Inside a robot's torso, an upright spine plate carries a shoulder plate on each side edge. This part ties the two shoulder plates to each other and to the spine. One per robot, 100 a year.

Measure from the middle of the spine's front face, at the height of the screw line.

- Spine: countersunk holes for M5 at 48 and 112 mm either side.
- Shoulder plates: inner faces 126 mm either side. Each has M5 holes 13 and 53 mm forward of the spine's face, and an upright slot for a 6 mm dowel at 33 mm forward.
- Load: each arm can twist its plate about the vertical with 157 N m, at peak.
- Cables rise 33 mm forward of the spine, 10 mm from the middle and 64 and 80 mm out on both sides. One more rises 25 mm forward, 56 mm out on the robot's right.
- Room: 80 mm forward. A stiffener ends 6 mm below the screw line.

The twist about the vertical wants depth from front to back, not height, so this is a bar that lies flat, with one long edge against the spine: 252 mm long, 61 deep and 10 thick. Its lower face clears the stiffener by 1 mm.

The front screw stands about 58 mm from the middle of the spine plate. At peak it pulls with 157 / 0.058 = 2.7 kN.

Three slots, 44 by 24 mm, let the cables up. They leave a strip 16 by 10 mm along the front, which that pull loads to 17 MPa. 6061-T6 carries this many times over.

Both end faces are seats for the shoulder plates, so they have to be square and the right distance apart. I mill the bar for that reason. Each end has two M5 threads and a reamed 6 mm dowel hole. Four more M5 threads in the back take the spine's screws.

The outer two of these stand 104 mm from the middle, not at the spine's 112. All lie at one height, and each end hole reaches to 111 mm from the middle, so a back hole at 112 would run into the rear thread of the end. At 104 mm, 4.6 mm are left between them.

The spine has to follow, or its outer screws miss their threads. I ask its designer to move the outer countersunk holes in from 112 to 104 mm, on both sides.

CAD program (build123d, mm):

```python
"""Shoulder beam. With the spine it makes a T-shaped, milled and dowelled seat for each shoulder plate.

Drawn in its place in the robot, which faces -y: the brief's datum lies at (0, -53, 1011)."""

from typing import NamedTuple
from build123d import *

PRESS = 0.02  # interference of a press fit, ground or reamed
PITCH = {2: 0.4, 2.5: 0.45, 3: 0.5, 4: 0.7, 5: 0.8, 6: 1, 8: 1.25, 12: 1.75}


class Cartridge(NamedTuple):
    ring: float  # reducer, outside
    length: float  # from its output face to its back
    ring_width: float
    output: float  # its output face
    output_circle: float
    stator: float
    stator_bore: float
    stator_length: float
    brake: float
    board: float
    screws: int  # on each of its two circles
    ratio: int
    rated: float  # N m at the joint
    peak: float

    mount_circle = property(lambda c: c.ring - 6)
    housing = property(lambda c: c.stator + 5)
    teeth = property(lambda c: c.output / 2 - 9)  # radius
    ring_z = property(lambda c: c.ring_width - c.length)  # front of the reducer's ring
    seat = property(lambda c: c.length + HOUSING_FLANGE)  # depth of the seat in the link
    bearing_z = property(lambda c: -c.length - 2)  # front of the rotor's front bearing
    leads = property(lambda c: max(WIRE_CIRCLE / 2, c.stator_bore / 2 + 3.5))  # radius at which the motor's leads leave: straight out of the stator's back, clear of the rotor
    wall_z = property(lambda c: -c.seat - c.stator_length - 1.5)  # inner face of the rear wall
    brake_z = property(lambda c: c.wall_z - REAR_WALL)
    board_z = property(lambda c: c.brake_z - BRAKE_LENGTH - STANDOFF)


CARTRIDGE = {  # stretched out with 5 kg, J1 and J2 hold 97 N m, J3 and J4 49, J5 and J6 19 and J7 13: each is under its rated torque
    25: Cartridge(96, 34, 25, 80, 62, 76, 48, 21, 68, 63, 16, 161, 108, 157),
    17: Cartridge(80, 32.5, 25, 64, 54, 60, 36, 19, 56, 63, 8, 101, 51, 70),
    14: Cartridge(70, 28.5, 20, 54, 44, 50, 32, 15, 50, 54, 8, 101, 14, 36),
}
HOUSING_FLANGE = 6
REAR_WALL, BRAKE_LENGTH, STANDOFF = 6, 11, 8
WIRE_CIRCLE = 45
J1_X = 176  # output face of J1, the arm's first joint, from the robot's middle
SPINE_Y = -43
SPINE = 10
SHOULDER_PLATE = 10
SHOULDER_DOWEL_Z = 976
BEAM, BEAM_Z, BEAM_FRONT, BEAM_SCREW_X, BEAM_SCREW_Y, BEAM_DOWEL_Y = 10, 1011, -114, (48, 104), (-66, -106), -86  # the beam between the shoulder plates; its outer back holes keep clear of those in its ends
BEAM_WAY, BEAM_WAY_X = (44, 24), (-72, 0, 72)
ADD = Mode.ADD
CUT = Mode.SUBTRACT
X, Y, Z = Vector(1, 0, 0), Vector(0, 1, 0), Vector(0, 0, 1)
WAYS = {"x": X, "y": Y, "z": Z}
SKETCH_ON = {"x": Plane.YZ, "y": Plane.XZ, "z": Plane.XY}


def outline(points):
    """A polygon. A third number rounds that corner, or chamfers it if negative."""
    if sum(a[0] * b[1] - a[1] * b[0] for a, b in zip(points, [*points[1:], points[0]])) < 0:
        points = points[::-1]
    with BuildSketch() as sketch:
        Polygon(*[p[:2] for p in points], align=None)
        for x, y, *edge in points:
            if edge and edge[0]:
                corner = sketch.vertices().sort_by_distance((x, y, 0))[0]
                fillet(corner, edge[0]) if edge[0] > 0 else chamfer(corner, -edge[0])
    return sketch.sketch


def both_sides(half):
    """The corners of an outline that is symmetric about x = 0."""
    return [*half, *[(-x, *rest) for x, *rest in half[::-1] if x]]


def stadium(length, width, at=(0, 0)):
    with BuildSketch() as sketch:
        with Locations(at):
            SlotOverall(length, width)
    return sketch.sketch


def prism(sketch, axis, start, end, mode=ADD):
    """Extrudes a sketch along an axis. Its coordinates are (y, z), (x, z) or (x, y)."""
    return extrude(Pos(WAYS[axis] * start) * (SKETCH_ON[axis] * sketch), end - start, dir=WAYS[axis], mode=mode)


def turned(profile, at=Location(), mode=ADD):
    """Revolves corners (radius, height) about the z axis of a place."""
    return revolve(at * (Plane.XZ * outline(profile)), Axis.Z.located(at), mode=mode)


def spot(origin, out, x_dir=None):
    """A place whose z axis points out."""
    return Location(Plane(origin, x_dir=x_dir, z_dir=out))


class Holes(NamedTuple):
    """Like holes, each going down the z axis of its place."""

    places: list
    d: float
    depth: float  # at the full diameter
    thread: float = 0  # tapped depth
    sink: float = 0  # countersink, across
    bore: tuple = ()  # counterbore: across, deep
    reamed: bool = False

    core = property(lambda h: round(h.d - PITCH[h.d], 1 if h.d > 3 else 2) if h.thread else h.d)


def tapped(places, size, depth, through=False):
    return Holes(places, size, depth + (2.5 if through else 2) * PITCH[size], depth + 2 * PITCH[size] * through)


def reamed(places, d, depth):
    return Holes(places, d, depth, reamed=True)


def drill(patterns):
    for h in patterns:
        r, core = h.d / 2, h.core / 2
        mouth = [(h.sink / 2, 0), (r, r - h.sink / 2)] if h.sink else [(h.bore[0] / 2, 0), (h.bore[0] / 2, -h.bore[1]), (r, -h.bore[1])] if h.bore else [(r, 0)]
        thread = [(r, -h.thread), (core, -h.thread)] if h.thread else []
        tool = turned([(0, 0.2), (mouth[0][0], 0.2), *mouth[not h.sink:], *thread, (core, -h.depth), (0, -h.depth - 0.6 * core)], mode=Mode.PRIVATE)
        for places in [[place] for place in h.places] if h.sink else [h.places]:
            with Locations(*places):
                add(tool, mode=CUT)


SHOULDER_SEAT_DEPTH = CARTRIDGE[25].seat


def pairs(points):
    """Points and their mirror images in x."""
    return [(side * x, *rest) for side in (1, -1) for x, *rest in points]


def facing(way, level, points):
    """Places on a face that looks that way, by their other two coordinates."""
    k = [abs(v) for v in way].index(1)
    return [spot((*p[:k], level, *p[k:]), way) for p in points]


SPINE_FRONT, SPINE_X = SPINE_Y - SPINE, J1_X - SHOULDER_SEAT_DEPTH - SHOULDER_PLATE
SPINE_MIDDLE = SPINE_Y - SPINE / 2


def beam_end_screws(x):
    return facing(X if x > 0 else -X, x, [(y, BEAM_Z) for y in BEAM_SCREW_Y])


def shoulder_dowels(x):
    """One in the spine, one in the beam."""
    return facing(X if x > 0 else -X, x, [(SPINE_MIDDLE, SHOULDER_DOWEL_Z), (BEAM_DOWEL_Y, BEAM_Z)])


def beam_screws(y):
    return facing(Y, y, pairs([(x, BEAM_Z) for x in BEAM_SCREW_X]))


def beam_outline():
    return outline(both_sides([(SPINE_X, BEAM_FRONT, -1), (SPINE_X, SPINE_FRONT)]))


def beam_ways():
    """For the cables."""
    return [stadium(*BEAM_WAY, (x, BEAM_DOWEL_Y)) for x in BEAM_WAY_X]


def beam_holes():
    ends = (SPINE_X, -SPINE_X)
    return [tapped([place for x in ends for place in beam_end_screws(x)], 5, 12), reamed([shoulder_dowels(x)[1] for x in ends], 6 - PRESS, 11), tapped(beam_screws(SPINE_FRONT), 5, 12)]


with BuildPart() as part:
    prism(beam_outline(), "z", BEAM_Z - BEAM / 2, BEAM_Z + BEAM / 2)
    for way in beam_ways():
        prism(way, "z", BEAM_Z - BEAM / 2, BEAM_Z + BEAM / 2, CUT)
    drill(beam_holes())

result = part.part
```
